Bars of soap are slid by hand along a bed towards a blade, and this part is the fixed side that they run against. Take the bed's front left corner as zero, x to the right, y to the rear.

- The guiding face stands at x = 54.5, with the soap on its right. It should start close behind the blade, whose rear face is at y = 149, and run to the bed's end at y = 600.
- An upright plate crosses the bed. Its left leg fills x = 0 to 32, y = 152 to 172, with its edges chamfered 0.5 mm. The opening beside the leg is 72 mm high.
- The bed has tapped M8 holes at x = 26, y = 246 and 540.

Bars are up to 55 mm high. Someone may lean on the top with 100 N. Soap is damp and alkaline, and the face gets wiped daily. We make 200 machines a year, with no money for dies.

A straight face with a foot to screw down is an angle, so I buy 50 x 50 x 4 stock in 6063-T6 and saw it to 447 mm. That runs from y = 153 to 600. The 50 mm leg backs nearly the full height of the tallest bar. The foot points away from the soap, which keeps both screws out of the channel.

The foot would hit the upright's leg, so its front end has a notch of 28.5 x 20 mm that clears the leg by 1 mm on both sides. In the notch's 3.5 mm inner radius the leg's chamfered edge still has 0.3 mm. The upper corner beside the blade is rounded to 5 mm.

A 100 N lean at the top tips the fence about the foot's outer edge. The screws stand 21.5 mm in from there, so they hold 100 x 50 / 21.5 = 233 N between them. Plain 9 mm holes suit M8.

The piece is anodised, because soap slides on it.

The model, in FreeCAD:

```python
"""Fence. The heel of the angle lies along y, from the bed's rear end; the foot points to +x.

It is drawn half a turn about z from its place: the origin here is x = 54.5, y = 600 on the bed's top, +x is the bed's left and +y its front.
"""

import FreeCAD as App
import Part
from FreeCAD import Vector

CLEARANCE = {3: 3.4, 4: 4.5, 6: 6.6, 8: 9}
BED = 15  # the base's thickness, and so the height of the bed
BASE_L, BED_W = 600, 200
UPRIGHT_Y = 152
UPRIGHT_T = 20
WINDOW_W = 136
LEG_W = (BED_W - WINDOW_W) / 2
ANGLE, ANGLE_T = 50, 4  # stock angle: leg and thickness
FENCE_X, FENCE_Y = 4.5, UPRIGHT_Y + 1
FENCE_L = BASE_L - FENCE_Y
FENCE_NOTCH, FENCE_NOTCH_R = (LEG_W + 1 - FENCE_X, UPRIGHT_T), 3.5  # clears the upright's leg
FENCE_NOSE_R = 5  # the top corner beside the blade
FENCE_SCREW_X = 26
FEED_SCREWS = (246, 540)  # y of the fence's screws


def edges_at(shape, point):
    """The edges of shape whose middle is at point."""
    return [e for e in shape.Edges if e.CenterOfMass.isEqual(point, 1e-4)]


BASE_M8 = [(FENCE_SCREW_X, y, BED) for y in FEED_SCREWS]
FENCE_HOLES = [(FENCE_X + ANGLE - x, BASE_L - y, ANGLE_T) for x, y, _ in BASE_M8]
FENCE_NOTCH_AT = (ANGLE - FENCE_NOTCH[0], FENCE_L - FENCE_NOTCH[1])  # its inner corner

foot = Part.makeBox(ANGLE, FENCE_L, ANGLE_T)
leg = Part.makeBox(ANGLE_T, FENCE_L, ANGLE)
fence = foot.fuse(leg).removeSplitter()
fence = fence.makeFillet(FENCE_NOSE_R, edges_at(fence, Vector(ANGLE_T / 2, FENCE_L, ANGLE)))

notch = Part.makeBox(*FENCE_NOTCH, ANGLE_T, Vector(*FENCE_NOTCH_AT, 0))
notch = notch.makeFillet(FENCE_NOTCH_R, edges_at(notch, Vector(*FENCE_NOTCH_AT, ANGLE_T / 2)))
fence = fence.cut(notch)

for point in FENCE_HOLES:
    fence = fence.cut(Part.makeCylinder(CLEARANCE[8] / 2, ANGLE_T, Vector(*point), Vector(0, 0, -1)))

result = fence
Part.show(result)
```
